One pole of a drone's 57 V supply comes together on this conductor. It rests on two insulators with M5 threads, 66 mm either side of its middle, inside a case that leaves 154 mm of length and 20 mm of width. Eight leads end on it in M5 lugs with 11 mm palms, all leaving toward the same long side. The generator and battery take inner places and may deliver 160 and 170 A for seconds; the outer two places at each end feed rotors, at 35 A apiece in hover and up to 82 A for seconds, and the rest take a few amperes. Lugs are bolted from above only. The product has two poles, which makes 200 a year.

With the sources in the middle, no section carries much more than two rotors' current: about 164 A for seconds, 70 A in hover. A copper bar of 16 by 4 mm keeps (16 - 6.4) × 4 = 38 mm² beside a terminal hole. That is 4.3 A/mm² at the peak and 1.8 in hover, so it stays cool in a closed case.

The eight terminals stand at 15 mm pitch, which leaves 4 mm between palms. They span 105 mm, and the 5.5 mm holes for the insulators lie beyond them. At 150 mm long the bar has 2 mm to spare at each end.

No spanner reaches underneath, so the terminal holes are 6.4 mm, for M5 clinch nuts pressed in from below.

The blank is laser-cut, with 3 mm corner radii, and the nut holes are drilled because a press fit wants a round, clean bore. Tin plating keeps the contact faces from tarnishing.

The part in FreeCAD (millimetres):

```python
"""Bus bar."""

import FreeCAD as App
import Part
from FreeCAD import Vector

CLEAR = {3: 3.4, 4: 4.5, 5: 5.5, 6: 6.6, 8: 9}
CLINCH_HOLE = {4: 5.4, 5: 6.4}
BAR = (150, 16, 4)
BAR_FEET = 66
TERMINAL_PITCH = 15
TERMINALS = {name: TERMINAL_PITCH * (3.5 - k) for k, name in enumerate(("front right", "rear right", "generator", "converter", "battery", "module", "rear left", "front left"))}


def both_sides(points):
    return [(side * p[0], *p[1:]) for side in (1, -1) for p in points]


def holes(points, d, z0, z1):
    return [Part.makeCylinder(d / 2, abs(z1 - z0), Vector(x, y, min(z0, z1))) for x, y in points]


def make_bus_bar():
    bar = Part.makeBox(*BAR, Vector(-BAR[0] / 2, -BAR[1] / 2, 0))
    corners = [e for e in bar.Edges if e.BoundBox.ZLength > BAR[2] / 2]
    bar = bar.makeFillet(3, corners)
    feet = holes(both_sides([(BAR_FEET, 0)]), CLEAR[5], 0, BAR[2])
    terminals = holes([(x, 0) for x in TERMINALS.values()], CLINCH_HOLE[5], 0, BAR[2])
    return bar.cut(feet + terminals)


result = make_bus_bar()
Part.show(result)
```
